- Carries the electronics in a drone's nose, off the front of a frame beam.
- Datum: centre line of the beam's front face, 42 mm below its mid-height. Sizes are (across, forward).
- Beam: 80 mm high, face leaning 10° forward. M5 threads at ±81 and ±99 across, 20 mm above and below mid-height.
- Controller and radio: boxes 76 x 60 mm, centred at (±44, 135). Each has two M4 threads underneath: one 28 mm left and 20 mm back of its centre, one 28 mm right and 20 mm forward.
- Circuit module: four fixings at ±65 across and ±23 up and down, on the beam's face.
- Camera: fixed facing forward, 215 mm out, with screws at ±30 across, 15 mm below the deck. Two 10 mm plugs reach it from behind at ±8 across, at the same height.
- Housing hung below at (±38, 97) and (±38, 185).
- Power sockets: on top at (±62, 69), each with M4 threads 12 mm to either side. Their 7 mm leads leave downward, 11 mm ahead of and behind the centre.
- Antennas: hung below by M6 studs at (±72, 191).
- Cable grommet: in an 18 mm hole at (0, 87).
- Looms rise on both sides, more than 84 mm off centre, from 36 to 97 mm forward.
- Side gussets can be added.
- Load: about 2 kg. The controller senses motion, so it must move with the frame.
- 400 a year.

One folded sheet can give all three mounting faces: a web on the beam, a floor for the boxes and a lip for the camera. I laser cut it from 2 mm 5052-H32, which bends well at a 2 mm radius, and anodise it.

The deck is 212 mm wide. The web leans over the floor at 80° to match the beam, and eight M5 screws hold it. The circuit module's standoffs are pressed into it. The floor runs about 214 mm forward, and a 27 mm lip turns down for the camera.

A floor this long on a single bend would nod, and the controller would read that as motion of the aircraft. Three holes along each edge therefore take gussets that tie the floor back to the beam.

Each side is notched 22 mm deep where the looms rise. All the holes are cut flat before bending, so their positions need no jig.

The model, in CadQuery:

```python
"""Nose deck, drawn in the aircraft's axes: forward is -y, left is +x and up is +z. The brief's datum lies at (0, -232.5, 449)."""

import math
import cadquery as cq

SIDES = (1, -1)  # left, right
CLEAR = {4: 4.5, 5: 5.5, 6: 6.6}
FRAME_TILT, FRAME_HEIGHT = 10, 525
BEAM_W = 30
CROSS_V, CROSS_HALF = -136, 108
BEAM_SCREWS = [(along, w) for along in (9, 27) for w in (-20, 20)]  # from each beam end
CAMERA_Z = 438
SHEET, SHEET_R, DECK_HALF, NOSE_DECK, NOSE_LIP = 2, 2, 106, 449, -446
NOSE_POSTS = [(x, y) for x in (-38, 38) for y in (-418, -330)]
BOX_AT, BOX_SCREWS = [(-44, -368), (44, -368)], [(-28, -20), (28, 20)]
GUSSET_SCREWS = [(DECK_HALF - 8, y) for y in (-428, -390, -352)]
GUSSET_FOOT = (-436, -342)
LINK_ANTENNA = (72, -424)
SENSOR_HOLE = 12
CAMERA_JACKS = [(k * 8, CAMERA_Z - 4) for k in SIDES]
BULKHEAD_AT = (62, -302)
BULKHEAD_EAR = 12
BUSBAR_Y = (304, 326)
BOARD_INSET = 5
BOARD = (140, 56)


def sin(degrees):
    return math.sin(math.radians(degrees))


def cos(degrees):
    return math.cos(math.radians(degrees))


# On a cross beam's face toward its bay.
FACE_V = CROSS_V - BEAM_W / 2
FACE_Y = FACE_V * cos(FRAME_TILT) - FRAME_HEIGHT * sin(FRAME_TILT)
FACE_Z = FACE_V * sin(FRAME_TILT) + FRAME_HEIGHT * cos(FRAME_TILT)
WEB = cq.Plane(origin=(0, FACE_Y, FACE_Z), xDir=(1, 0, 0), normal=(0, -cos(FRAME_TILT), -sin(FRAME_TILT)))


def all_wells(wells):
    return [(side * x, y) for x, y in wells for side in SIDES]


def on_web(z):
    """The point (y, z) of a cross beam's bay face."""
    return FACE_Y - (z - FACE_Z) * sin(FRAME_TILT) / cos(FRAME_TILT), z


def bend(at):
    """The edge along x through (y, z)."""
    return cq.selectors.NearestToPointSelector((0, *at))


CAMERA_SCREWS = [(-30, CAMERA_Z - 4), (30, CAMERA_Z - 4)]
BULKHEAD_SCREWS = [(side * BULKHEAD_AT[0] + k * BULKHEAD_EAR, BULKHEAD_AT[1]) for side in SIDES for k in SIDES]
POLE = (BUSBAR_Y[1] - BUSBAR_Y[0]) / 2
BULKHEAD_POLES = [(side * BULKHEAD_AT[0], BULKHEAD_AT[1] + k * POLE) for side in SIDES for k in SIDES]
DECK_HOLE_Y = -320
DECK_HOLE = 18
DECK_CUT = [(DECK_HALF + 1, GUSSET_FOOT[1] + 2), (84, -330), (84, -268), (DECK_HALF + 1, -262)]

# The bent strip
under = [(NOSE_LIP, CAMERA_Z - 16), (NOSE_LIP, NOSE_DECK), on_web(NOSE_DECK), on_web(527)]
over = [
    (NOSE_LIP - SHEET, CAMERA_Z - 16),
    (NOSE_LIP - SHEET, NOSE_DECK + SHEET),
    (on_web(NOSE_DECK + SHEET)[0] - SHEET / cos(FRAME_TILT), NOSE_DECK + SHEET),
    (under[3][0] - SHEET * cos(FRAME_TILT), under[3][1] - SHEET * sin(FRAME_TILT)),
]
deck = (
    cq.Workplane("YZ")
    .polyline(under + over[::-1])
    .close()
    .extrude(DECK_HALF, both=True)
    .edges(bend(under[1]) + bend(over[2]))
    .fillet(SHEET_R)
    .edges(bend(over[1]) + bend(under[2]))
    .fillet(SHEET_R + SHEET)
)

# Side notches
for side in SIDES:
    notch = cq.Workplane("XY", origin=(0, 0, 400)).polyline([(side * x, y) for x, y in DECK_CUT]).close().extrude(60)
    deck = deck.cut(notch)

# Holes in the web: cross beam screws and the hub board
beam_screws = [(side * (CROSS_HALF - along), w) for side in SIDES for along, w in BEAM_SCREWS]
deck = deck.cut(cq.Workplane(WEB).pushPoints(beam_screws).circle(CLEAR[5] / 2).extrude(SHEET))
deck = deck.cut(
    cq.Workplane(WEB)
    .rarray(BOARD[0] - 2 * BOARD_INSET, BOARD[1] - 2 * BOARD_INSET, 2, 2)
    .circle(4.2 / 2)
    .extrude(SHEET)
)

# Holes in the floor
floor = NOSE_POSTS + BULKHEAD_SCREWS + [(x + u, y + v) for x, y in BOX_AT for u, v in BOX_SCREWS] + all_wells(GUSSET_SCREWS)
for points, d in [
    (floor, CLEAR[4]),
    ([(0, DECK_HOLE_Y)], DECK_HOLE),
    (BULKHEAD_POLES, 10),
    (all_wells([LINK_ANTENNA]), CLEAR[6]),
]:
    deck = deck.cut(cq.Workplane("XY", origin=(0, 0, NOSE_DECK)).pushPoints(points).circle(d / 2).extrude(SHEET))

# Holes in the front lip
for points, d in [(CAMERA_SCREWS, CLEAR[4]), (CAMERA_JACKS, SENSOR_HOLE)]:
    deck = deck.cut(cq.Workplane("XZ", origin=(0, NOSE_LIP, 0)).pushPoints(points).circle(d / 2).extrude(SHEET))

result = deck
```
